People lean on a desktop computer case, so its top panel must take 100 N without a lasting dent, and it must share the frame's earth. Taking x from mid-width, y from the front wall's outer face and z from the table, the end walls offer flanges 15 mm deep at z 417.4, at y 0 and 354.4, and 3.4 mm holes in their sides (outer faces x ±83.4) at z 396, y 7.5 and 346.9; the supply below reaches z 413.5. The side covers lie flush at x ±87 with upper edges at z 404.5, and their 0.6 mm hooks, just under that edge, enter at y 30 to 48, 162 to 180 and 297 to 315, slide 10 mm forward and grip a face at x ±84; 60,000 are needed a year.

The panel rests on the end walls' flanges and spans 324 mm between them, so its long edges have to act as beams. Each edge drops 13 mm, steps in by 3 mm and drops another 15 mm as a rail. The step puts the panel's sides flush with the covers and leaves 0.5 mm above the covers' upper edges.

The hooks sit so close under the step that they would foul its bend. Their slots therefore run up through the bend into the step.

It is 0.6 mm DC01 steel from a progressive die, fed along its length, then powder coated because it shows. The riveted laps are masked, so that the earth passes to the walls. I estimate about 125 MPa under the heel of a hand at 100 N, against a yield of 140, so this load needs a test.

The model, in FreeCAD:

```python
"""Top."""

import FreeCAD as App
import Part
from FreeCAD import Vector

HALF_W, DEPTH, TOP_Z, STEP_Z = 87, 355, 418, 405
T, BEND_R = 0.6, 0.6  # sheet and inner bend radius
RAIL_X, RAIL_H = 84, 15  # outer face and height of the rails behind the covers
WALL_X = RAIL_X - T
REAR_Y = DEPTH - T
RIVET_HOLE = 3.4
RIVET_IN = 7.5
RAIL_RIVET_Z = STEP_Z - 9
END_RIVETS_Y = (RIVET_IN, REAR_Y - RIVET_IN)
COVER_Z = 206.5
COVER_H = 396
HOOKS = (28, 160, 295)
HOOK_NECK = 10
COVER_SLIDE = 10


def at_corners(shape, corners):
    """Picks the edges at the given (x, z) corners, on both sides."""
    return [
        e
        for e in shape.Edges
        if any(
            abs(abs(e.CenterOfMass.x) - x) < 0.01 and abs(e.CenterOfMass.z - z) < 0.01
            for x, z in corners
        )
    ]


# section of the right half, from the top face round the rail to the underside
half = [
    (HALF_W, TOP_Z),
    (HALF_W, STEP_Z),
    (RAIL_X, STEP_Z),
    (RAIL_X, STEP_Z - RAIL_H),
    (WALL_X, STEP_Z - RAIL_H),
    (WALL_X, STEP_Z + T),
    (HALF_W - T, STEP_Z + T),
    (HALF_W - T, TOP_Z - T),
]
outer_bends = [half[0], half[1], half[5]]
inner_bends = [half[2], half[6], half[7]]

section = half + [(-x, z) for x, z in reversed(half)]
outline = Part.makePolygon([Vector(x, 0, z) for x, z in section + section[:1]])
top = Part.Face(outline).extrude(Vector(0, REAR_Y, 0))
top = top.makeFillet(BEND_R + T, at_corners(top, outer_bends))
top = top.makeFillet(BEND_R, at_corners(top, inner_bends))

# round free corners of the rails
rail_ends = [
    e
    for e in top.Edges
    if abs(e.CenterOfMass.z - (STEP_Z - RAIL_H)) < 0.01 and e.Length < 2 * T
]
top = top.makeFillet(1.5, rail_ends)

# Rivet holes and the slots for the cover hooks, in both rails.
rivets = [
    Part.makeCylinder(
        RIVET_HOLE / 2,
        2 * (RAIL_X + 2),
        Vector(-(RAIL_X + 2), y, RAIL_RIVET_Z),
        Vector(1, 0, 0),
    )
    for y in END_RIVETS_Y
]
slot_low, slot_high = COVER_Z + COVER_H / 2 - T - 0.4, STEP_Z + 1
slots = [
    Part.makeBox(
        2 * (RAIL_X + BEND_R),
        HOOK_NECK + COVER_SLIDE + 0.5,
        slot_high - slot_low,
        Vector(-(RAIL_X + BEND_R), y - 0.5, slot_low),
    )
    for y in HOOKS
]

result = top.cut(rivets + slots).removeSplitter()
Part.show(result)
```
